A servo's lead leaves through a notch in its end wall, and buyers will tug it. We need the piece that fills the notch, grips the lead and stops it chafing: 100,000 a year.

The wall is 1.0 mm thick. The notch is 5.6 mm wide and 2.8 mm high, open at its lower edge, which a flat cover closes last. The lead is three round wires side by side, each 1.3 mm, with their centres 1.35 mm above that cover. Inside, there is 7.0 mm of width and 2.2 mm of depth before the circuit board's edge. Outside, up to 5 mm of length is free.

The lead should take a 10 N pull without loading its solder joints. It sees dust and splashes, and gets bent sharply when folded for packing. The piece can be threaded on before the wires are soldered.

Grip has to come from the notch itself, since nothing else clamps the wires. I mould the piece in NBR with a neck 3.2 mm high for a notch of 2.8 mm. When the cover closes, the 0.4 mm excess squeezes the 1.9 mm of rubber above and below the wires onto them. Whether that friction holds 10 N must be tested.

A flange 0.8 mm thick on each side of the wall keeps the neck from sliding in or out. The flanges are 6.8 mm wide, so they overlap the notch by 0.6 mm a side and still pass the 7.0 mm inside.

Outside, a rounded tail reaches 3 mm from the wall, so that a sharply folded lead bends over rubber and not over the notch's edge.

One slot, 3.9 x 1.3 mm, takes the three wires flat. A blade in the mould forms it.

The part in build123d (millimetres):

```python
"""Strain relief. Along x, with its neck in the end wall from x = 0 inward, and the wires at z = 0."""

from build123d import *

SEAM = 0.9  # thickness of the bottom cover
WALL = 1.0
ENTRY_W, ENTRY_TOP = 5.6, 3.7  # notch for the strain relief
BOARD_T = 0.8
BOARD_TOP = 3.7
WIRE_D = 1.3
WIRE_Z = BOARD_TOP - BOARD_T - WIRE_D / 2
RELIEF_L, RELIEF_FLANGE, RELIEF_SQUEEZE = 3.0, 0.6, 0.4  # the bottom cover squeezes the neck onto the wires

low, high = SEAM - WIRE_Z, ENTRY_TOP - WIRE_Z
stands = (Align.CENTER, Align.MIN)
with BuildPart() as relief:
    with BuildSketch(Plane.YZ), Locations((0, low)):
        Rectangle(ENTRY_W, high - low + RELIEF_SQUEEZE, align=stands)
    extrude(amount=WALL)
    for x, length in ((WALL, 0.8), (0, -0.8)):
        with BuildSketch(Plane.YZ.offset(x)), Locations((0, low)):
            Rectangle(ENTRY_W + 2 * RELIEF_FLANGE, high - low + RELIEF_SQUEEZE + RELIEF_FLANGE, align=stands)
        extrude(amount=length)
    with BuildSketch(Plane.YZ):
        RectangleRounded(ENTRY_W, high - low, 1)
    extrude(amount=-RELIEF_L)
    with BuildSketch(Plane.YZ):
        SlotCenterToCenter(2 * WIRE_D, WIRE_D)
    extrude(amount=2 * RELIEF_L, both=True, mode=Mode.SUBTRACT)

result = relief.part
```
